To feel contact, a robot joint needs an elastic flange between reducer and arm that strain gauges can read. Heights count from the reducer's output face.

- Reducer: 109 mm outside, 90 mm recess with 1.5 mm free depth, eight M5 on a 99 mm circle; 0.3 mm friction shim on its face. A seal housing 38 mm across stands 2.1 mm proud at the centre.
- Arm: wall at 13.3, with a 62 mm recess 4 mm deep and a 0.15 mm shim in it; eight M6 on a 50 mm circle, 4 mm dowel at 25 mm radius.
- A 23 mm tube ends in the centre and is locked here by two M3 set screws; the gauges' lead passes into it.
- Torque 130 N m rated, 230 peak. Tilting moment up to 230 N m, which must hardly show in the reading.
- Gauges want roughly 0.05% strain at rated torque.
- 400 a year.

The flange must be soft in twist and stiff in tilt, so rim and hub are joined by twelve ribs, 1.5 mm thin but 11.8 mm deep. In tilt the worst rib carries about 2 × 230 / (12 × 0.037) = 1.0 kN. At its thinnest section that is 1,040 / (1.5 × 11.8) = 59 MPa of mean shear, well inside 7075-T6.

The gauges sit on four round webs, 1 mm thick and 11 mm across, between pairs of ribs. They lie at half the ribs' depth, where tilting strains them least. I estimate 0.045% at rated torque, to be confirmed by calibration.

The blank is turned, which gives both centring spigots. Windows and webs are then milled from the two faces. The M5 heads sit in pockets on the rim, 1 mm below the arm's wall. Underneath, the hub is hollowed to clear the seal housing by 0.8 mm. A 3 mm slot across one side of the hub takes the gauges' lead to the tube.

CAD program (build123d, mm):

```python
"""Torque sensor 32. Twelve deep, thin ribs bear the tilting moment and yield to torque. Four shear webs in their neutral plane strain by 0.045% at rated torque.
z points to the arm and counts from the seat of the drive's housing, so the reducer's output face lies at z = 35.7."""

import math
from dataclasses import dataclass
from build123d import *

SEAM_GAP = 1
LEAD_IN = 0.5
EDGE_BREAK = 0.3
PILOT_PLAY = 0.02
HUB_PLAY = 0.04
CLEARANCE = {2: 2.4, 3: 3.4, 4: 4.5, 5: 5.5, 6: 6.6, 8: 9}
COUNTERBORE = {3: 6.5, 4: 8, 5: 9.5, 6: 11}
SET_SCREW_L, SET_THREAD_L = 4, 6
STOP_ANGLE = 270
WALL_CUT_W = 14
FLANGE_T = 8
SPIGOT_L = 4
BEARING_W = 7
THIN_BEARING_W = 4
END_TURNS = 5
PLATE_HUB = 6.5
PLATE_SPIGOT = 3
CAM_W = 8
CAM_HUB_L = 4.5
CLIP_SINK = 0.3
CLIP_PLAY = 0.1
GEAR_COVER_SEAT = 2.7
TEETH_GAP = 0.8
SEAL_SHOULDER = 0.8
NOSE_GAP = 0.8
BRAKE_L = 12
SHAFT_TAIL = 3.5
MAGNET_RING_W = 1.2
RING_BOSS = 0.5
READ_GAP = 0.5
CARRIER_T = 2.6
CARRIER_LIP = 0.8
SHIM_T = 0.3
HUB_SHIM_T = 0.15
SENSOR_SPIGOT = 1.3
HUB_PILOT = 4
TUBE_FLAT = 0.3
TUBE_FLAT_L = 6
GAUGE_SLOT = 3
DOWEL_DEPTH = 5.5
BOARD_PILLAR = 7
BOARD_D = 82
BOARD_T = 1.6
GEAR_ANGLES = (0, 90, 180, 270)  # hold the reducer on the housing
HUB_ANGLES = tuple(22.5 + 45 * k for k in range(8))
DOWEL_ANGLE = 0
WEB_ANGLES = (0, 90, 180, 270)
CASE_DOWEL_ANGLE = 15
TUBE_SET_ANGLES = (45, 315)


@dataclass(frozen=True)
class Module:
    """One size of joint drive; sizes are diameters unless they end in _l, _t, _w, _r or _z."""

    size: int  # of the strain wave gear
    gear: float
    gear_l: float
    ring_l: float  # flexspline flange and outer bearing ring together
    gear_circle: float
    gear_pilot: float
    output: float
    output_circle: float
    flexspline: float
    screw: int
    flange: float
    flange_t: float  # under the screws that hold it in its link
    link_circle: float
    link_screw: int
    spigot: float
    stator: float
    stator_l: float
    rotor: float
    shaft: float
    shaft_bore: float
    circlip: tuple  # DIN 471: its groove's diameter, its thickness, and its width at the back and at the lugs
    nose_seal: tuple  # outside and width
    bearing: float
    bearing_grip: float  # of the inner rings on the hollow shaft; the front one holds the wave generator's rearward thrust
    seal: float
    tube: float
    bore: float
    tube_bearing: float
    brake: float
    rim_t: float
    windows: tuple  # the ring in which the sensor's ribs and webs lie
    rib_w: float
    web_t: float
    hub: float
    hub_circle: float
    hub_screw: int
    dowel: int
    cable_way: float  # through the link that the hub carries
    pad_w: float
    foot_t: float  # of the stop block
    stop_step: float  # the stop block's top stands back so far from the arm's cast flank
    screw_lengths: tuple  # reducer to housing, module to link, sensor to reducer, stop block's feet
    rated: float  # N m at the joint
    peak: float

    body = property(lambda m: m.stator + 13)
    plate = property(lambda m: max(m.body, BOARD_D))
    plate_circle = property(lambda m: m.stator + 6.5)
    brake_circle = property(lambda m: m.brake - 7)
    gear_angles = property(lambda m: GEAR_ANGLES if m.gear_circle == m.link_circle else (*ISO_ANGLES, *GEAR_ANGLES))
    gear_tap = property(lambda m: FLANGE_T if m.gear_circle > m.spigot else FLANGE_T + SPIGOT_L / 2)
    o_ring = property(lambda m: m.gear_pilot + 2)
    grease_room = property(lambda m: (m.bearing + 8, m.gear_pilot - 8))
    shaft_bearing = property(lambda m: (m.shaft, m.bearing, BEARING_W))
    thin_bearing = property(lambda m: (m.tube, m.tube_bearing, THIN_BEARING_W))
    tube_body = property(lambda m: m.bore + 3)
    nose = property(lambda m: m.shaft_bore + 2)
    cam_seat = property(lambda m: m.shaft - 1)
    rotor_seat = property(lambda m: m.shaft + 3)
    iron_l = property(lambda m: m.stator_l - 2 * END_TURNS)
    winding_room = property(lambda m: (m.bearing + 4, m.stator - 3))
    encoder_hub = property(lambda m: m.shaft + 2 * SET_SCREW_L)
    motor_ring = property(lambda m: (m.shaft + 2, m.shaft + 12))
    output_ring = property(lambda m: m.tube + 13)
    lead_r = property(lambda m: m.stator / 2 - 5.5)
    sensor_pilot = property(lambda m: m.output_circle - m.screw - 4)
    stop_r = property(lambda m: (m.output + m.pad_w) / 2 + 2.5)
    clear_d = property(lambda m: m.output + 4)
    path_r = property(lambda m: m.stop_r + (m.pad_w - WALL_CUT_W) / 2 - m.stop_step + 1)
    case_dowel = property(lambda m: polar(m.link_circle / 2, CASE_DOWEL_ANGLE))
    foot_angles = property(lambda m: tuple(STOP_ANGLE + side * (30 if m.gear_circle == m.link_circle else 45) for side in (-1, 1)))
    gear_z = property(lambda m: FLANGE_T + m.gear_l)
    ring_z = property(lambda m: FLANGE_T + m.ring_l)
    cover_z = property(lambda m: m.gear_z - GEAR_COVER_SEAT)
    nose_z = property(lambda m: m.cover_z + SEAL_SHOULDER + m.nose_seal[1])
    teeth_z = property(lambda m: m.cover_z - TEETH_GAP)
    groove_z = property(lambda m: m.teeth_z - CLIP_SINK)
    clip_z = property(lambda m: m.groove_z - m.circlip[1] - CLIP_PLAY)
    cam_z = property(lambda m: m.teeth_z - CAM_W)
    cam_hub_z = property(lambda m: m.cam_z - CAM_HUB_L)
    sensor_z = property(lambda m: m.gear_z + SHIM_T)
    rim_z = property(lambda m: m.sensor_z + m.rim_t)
    rib_z = property(lambda m: m.rim_z + m.screw - 1.5)
    web_z = property(lambda m: (m.rib_z + m.sensor_z - SENSOR_SPIGOT + m.web_t) / 2)
    wall_z = property(lambda m: m.rim_z + m.screw + 1)
    hub_z = property(lambda m: m.wall_z + HUB_PILOT)
    face_z = property(lambda m: m.hub_z - HUB_SHIM_T)
    pad_l = property(lambda m: m.wall_z - m.ring_z - m.foot_t - m.screw - 2.5)
    pad_z = property(lambda m: m.wall_z - SEAM_GAP - m.pad_l / 2)
    rear_z = property(lambda m: -SPIGOT_L - 2 - m.stator_l)
    rear_bearing_z = property(lambda m: m.rear_z + PLATE_SPIGOT - BEARING_W)
    brake_z = property(lambda m: m.rear_z - PLATE_HUB)
    brake_end_z = property(lambda m: m.brake_z - BRAKE_L)
    tail_z = property(lambda m: m.brake_end_z - SHAFT_TAIL)
    motor_ring_z = property(lambda m: m.tail_z - 0.7 - MAGNET_RING_W)
    reader_z = property(lambda m: m.motor_ring_z - READ_GAP - BOARD_T)
    output_ring_z = property(lambda m: m.reader_z - READ_GAP)
    tube_bearing_z = property(lambda m: m.output_ring_z - MAGNET_RING_W - RING_BOSS - THIN_BEARING_W)
    end_z = property(lambda m: m.tube_bearing_z - CARRIER_LIP)
    board_z = property(lambda m: m.reader_z - CARRIER_T - BOARD_PILLAR)


LARGE = Module(size=32, gear=142, gear_l=27.7, ring_l=18, gear_circle=132, gear_pilot=112, output=109, output_circle=99, flexspline=82, screw=5,
               flange=142, flange_t=8, link_circle=132, link_screw=5, spigot=120, stator=94, stator_l=26, rotor=60,
               shaft=30, shaft_bore=26, circlip=(27.6, 1.5, 3.4, 4.8), nose_seal=(35, 4), bearing=42, bearing_grip=0.015, seal=37,
               tube=25, bore=20, tube_bearing=32, brake=64, rim_t=7, windows=(63, 85), rib_w=1.5, web_t=1, hub=62, hub_circle=50, hub_screw=6,
               dowel=4, cable_way=25, pad_w=14, foot_t=5, stop_step=2, screw_lengths=(25, 35, 16, 40), rated=130, peak=230)
ISO_ANGLES = (45, 135, 225, 315)
CENTRE = [(0, 0)]


def polar(radius, angle):
    return radius * math.cos(math.radians(angle)), radius * math.sin(math.radians(angle))


def circle_of(diameter, angles):
    return [polar(diameter / 2, angle) for angle in angles]


def block(x=(-200, 200), y=(-200, 200), z=(-200, 400)):
    return Solid.make_box(x[1] - x[0], y[1] - y[0], z[1] - z[0], Plane((x[0], y[0], z[0])))


def radial(radius, angle, z):
    """The plane that touches a cylinder about z; its normal points outward."""
    return Plane((*polar(radius, angle), z), x_dir=(0, 0, 1), z_dir=(*polar(1, angle), 0))


def level(z):
    return Plane.XY.offset(z)


def holes(plane, points, diameter, depth):
    """Drills the piece in hand from the plane, against its normal; a negative depth drills along it."""
    with Locations(plane.offset(-depth / 2)), Locations(*points):
        Cylinder(diameter / 2, abs(depth), rotation=(0, 0, 17), mode=Mode.SUBTRACT)


def corners(profile):
    """Radius and z of a turned outline that is given as (diameter, z) or (diameter, z, chamfer)."""
    points, out = [Vector(p[0] / 2, p[1]) for p in profile], []
    for k, p in enumerate(points):
        near = (points[k - 1], points[(k + 1) % len(points)])
        out += [p + (q - p).normalized() * profile[k][2] for q in near] if len(profile[k]) > 2 else [p]
    return [(p.X, p.Y) for p in out]


def section(profile):
    with BuildSketch(Plane.XZ, mode=Mode.PRIVATE) as half:
        Polygon(*corners(profile), align=None)
    return half.sketch


def tube_set_screws(m):
    return [radial(m.tube_body / 2 - TUBE_FLAT, angle, m.face_z - TUBE_FLAT_L / 2) for angle in TUBE_SET_ANGLES]


def gauge_slot(m):
    return block((-m.hub / 2, 0), (-GAUGE_SLOT / 2, GAUGE_SLOT / 2), (m.rib_z, m.face_z))


def sensor_profile(m):
    hub, pilot, back = m.hub - HUB_PLAY, m.sensor_pilot - PILOT_PLAY, m.sensor_z - SENSOR_SPIGOT
    relief, root = m.hub_circle + m.hub_screw + 1, m.nose_z + NOSE_GAP
    return [(m.tube_body, m.face_z), (hub, m.face_z, EDGE_BREAK), (hub, m.rib_z), (m.output_circle, m.rib_z), (m.output_circle, m.rim_z), (m.output, m.rim_z, LEAD_IN),
            (m.output, m.sensor_z, LEAD_IN), (pilot, m.sensor_z), (pilot, back, EDGE_BREAK), (relief, back), (relief, root), (m.tube_body, root, LEAD_IN)]


def sensor_slots(m):
    """Radius and width of the windows, and the angles between which the two windows of a quarter run."""
    radius, width = sum(m.windows) / 4, (m.windows[1] - m.windows[0]) / 2
    rib = 2 * math.degrees(math.asin((m.rib_w + width) / 2 / radius))
    return radius, width, ((rib, 45 - rib / 2), (45 + rib / 2, 90 - rib))


m = LARGE

radius, width, slots = sensor_slots(m)
through, webs = m.face_z - m.sensor_z + SENSOR_SPIGOT, circle_of(2 * radius, WEB_ANGLES)
with BuildPart() as sensor:
    revolve(section(sensor_profile(m)), Axis.Z)
    with BuildSketch(level(m.rib_z)), PolarLocations(0, len(WEB_ANGLES)):
        for start, end in slots:
            SlotArc(Edge.make_circle(radius, start_angle=start, end_angle=end), width)
    extrude(amount=-through, mode=Mode.SUBTRACT)
    holes(level(m.web_z), webs, width, -through)
    holes(level(m.web_z - m.web_t), webs, width, through)
    holes(level(m.rim_z), circle_of(m.output_circle, HUB_ANGLES), COUNTERBORE[m.screw], -m.screw)
    holes(level(m.rim_z), circle_of(m.output_circle, HUB_ANGLES), CLEARANCE[m.screw], m.rim_t)
    holes(level(m.face_z), circle_of(m.hub_circle, HUB_ANGLES), m.hub_screw, through)
    holes(level(m.face_z), [polar(m.hub_circle / 2, DOWEL_ANGLE)], m.dowel, DOWEL_DEPTH + 1)
    add(gauge_slot(m), mode=Mode.SUBTRACT)
    for plane in tube_set_screws(m):
        holes(plane.offset(SET_THREAD_L), CENTRE, 3, SET_THREAD_L + 1)
        holes(plane.offset(SET_THREAD_L), CENTRE, CLEARANCE[3], -m.hub / 2)

result = sensor.part
```
